Customers bolt their tools to this plate, and a force sensor behind it carries it. Heights start at the tool face, positive toward the sensor.

- Tool side to ISO 9409-1-50-4-M6: four M6 threads and a 6 mm dowel hole on a 50 mm circle, a 31.5 mm centring recess and a 63 mm outside. Tools may fill the recess to 6 mm.
- Sensor hub: face at 9.6, 36 mm across, with a 12 mm bore and six M3 threads on a 22 mm circle.
- The sensor's fixed rim starts at 10.6. Nothing on the plate may touch it, nor may a dowel driven in too far.
- A fixed housing with a 64 mm bore surrounds the plate from 6.5 inward.
- Load: 50 N and 10 N m. Rental customers change tools often.
- 5,000 a year.

Frequent tool changes wear threads, so the plate is turned from 7075, the stronger aluminium. Its M6 threads are 6.5 mm deep, about 1.1 times the screw's diameter.

The only way to reach the sensor's screws is through the centring recess. I make it 6.2 mm deep, which leaves a 3.4 mm floor, and countersink six M3 holes there so that the heads stay out of a tool's way. Under 10 N m the most loaded screw sees about 300 N: 4 × 10 / (6 × 0.022).

On the back, a boss 2 mm high enters the sensor's 12 mm bore and centres the plate. The dowel hole is blind, 6.2 mm deep, so a dowel can't be driven through onto the sensor's rim. The M6 holes are blind too: through holes would let a screw that enters more than 10.6 mm press on the rim and carry load past the sensor. They are flat-bottomed and 7 mm deep, which leaves a 2.6 mm floor. Their threads are milled, since a tap would need more room below them. A screw that is too long, tightened to 8 N m, presses on the floor with about 10 kN. Round the 5 mm core hole that is 245 MPa of shear, 10,000 / (π × 5 × 2.6), and 7075 bears about 330. A 1 mm floor would see 640 and be punched out onto the rim. Fully tightened, a 12.9 screw would bring 16 kN or more, at least 390 MPa, and could punch out even the 2.6 mm floor. Tool screws may enter at most 6.5 mm, and be tightened to at most 8 N m. The outside, 62.98 mm, runs 0.5 mm clear of the housing, so the sensor feels only the tool.

The model, in build123d:

```python
"""Tool flange plate. The tool face lies at z = -99.6, and z rises toward the sensor."""

from build123d import *

TOOL_LENGTH = 99.6
LEAD_IN = 0.5
PLAY = 0.04  # of a pilot, on the diameter
CLEAR = {2: 2.4, 3: 3.4, 4: 4.5, 6: 6.6}
SINK_D = 6.72  # head of ISO 10642 M3
TOOL_FLOOR = -76
TOOL_FLOOR_T = 5
ISO_D, ISO_PCD, ISO_RECESS_D, ISO_RECESS, ISO_DOWEL, ISO_DOWEL_DEPTH = 63, 50, 31.5, 6.2, 6, 6.2
ISO_THREAD, ISO_CORE_DEPTH = 6.5, 7  # of the M6 holes: milled thread, and flat-bottomed core hole
SENSOR_T = 9
SENSOR_HUB_PCD = 22
SENSOR_PILOT = 12
SENSOR_Z = TOOL_FLOOR - TOOL_FLOOR_T
PLATE_Z = SENSOR_Z - SENSOR_T


def outline(*points, on=Plane.XZ):
    with BuildSketch(on) as sketch:
        with BuildLine():
            Polyline(*points, close=True)
        make_face()
    return sketch.sketch


def facing_down(z):
    return Plane(origin=(0, 0, z), x_dir=(1, 0, 0), z_dir=(0, 0, -1))


r, recess, face, boss = (ISO_D - PLAY / 2) / 2, ISO_RECESS_D / 2, -TOOL_LENGTH, (SENSOR_PILOT - PLAY) / 2
with BuildPart() as plate:
    revolve(outline((0, face + ISO_RECESS), (recess, face + ISO_RECESS), (recess, face + LEAD_IN), (recess + LEAD_IN, face), (r - LEAD_IN, face), (r, face + LEAD_IN),
                    (r, PLATE_Z), (boss, PLATE_Z), (boss, PLATE_Z + 2 - LEAD_IN), (boss - LEAD_IN, PLATE_Z + 2), (0, PLATE_Z + 2)), Axis.Z)
    with Locations(facing_down(face)):
        with PolarLocations(ISO_PCD / 2, 4, 45):  # blind, so that a long screw stays off the sensor's fixed rim
            Hole(6 / 2, ISO_THREAD)
            Hole(5 / 2, ISO_CORE_DEPTH)
        with Locations((ISO_PCD / 2, 0)):  # blind, so that the dowel stays off the sensor's fixed rim
            Hole(ISO_DOWEL / 2, ISO_DOWEL_DEPTH)
    with Locations(facing_down(face + ISO_RECESS)), PolarLocations(SENSOR_HUB_PCD / 2, 6):
        CounterSinkHole(CLEAR[3] / 2, SINK_D / 2, counter_sink_angle=90)

result = plate.part
```
